The iron base of a floor-mounted factory robot has a service opening in its top, through which a technician changes a backup battery; this part closes it. The opening measures 72 by 160 mm and is centred in a machined pad of 104 by 196 mm with 8 mm corners. The pad has six M5 threads, 44 mm to each side of the centre and at -89, 0 and +89 mm along the length. A 2 mm rubber gasket lies between; it is squeezed to 1.5 mm at the screws, which takes about 600 N at each, and must stay squeezed between them. Dust and coolant mist settle on it. We need 300 a year.

The only real load is the gasket pushing back between the screws, so the hatch has to be stiff rather than strong. I make it a flat 3 mm plate of S235. Bending stiffness goes with the cube of thickness: under the same push a 2 mm plate would bow (3/2)³ = 3.4 times as far, and so squeeze the gasket less midway between screws, which stand 88 to 89 mm apart.

The outline repeats the pad, 104 by 196 mm with 8 mm corners, so no edge overhangs to catch a boot or hold liquid. Six plain 5.5 mm holes give the M5 screws 0.25 mm of play all round.

Everything is one flat contour, so it is laser cut, with no tool to pay for at 300 a year. Tumbling takes the burrs off before painting, which keeps the rubber from being nicked and the mist from rusting the steel.

The model, in CadQuery:

```python
"""Hatch."""

import cadquery as cq

METRIC = {
    5: (0.8, 4.2, 5.5, 8.5, 4, 10),
}
HATCH = (104, 196, 3)
HATCH_BOLTS = tuple((x, y) for x in (-44, 44) for y in (-89, 0, 89))

width, depth, thick = HATCH

result = (
    cq.Workplane("XY")
    .box(width, depth, thick, centered=(True, True, False))
    .edges("|Z")
    .fillet(8)
    .cut(cq.Workplane("XY").pushPoints(HATCH_BOLTS).circle(METRIC[5][2] / 2).extrude(thick))
)
```
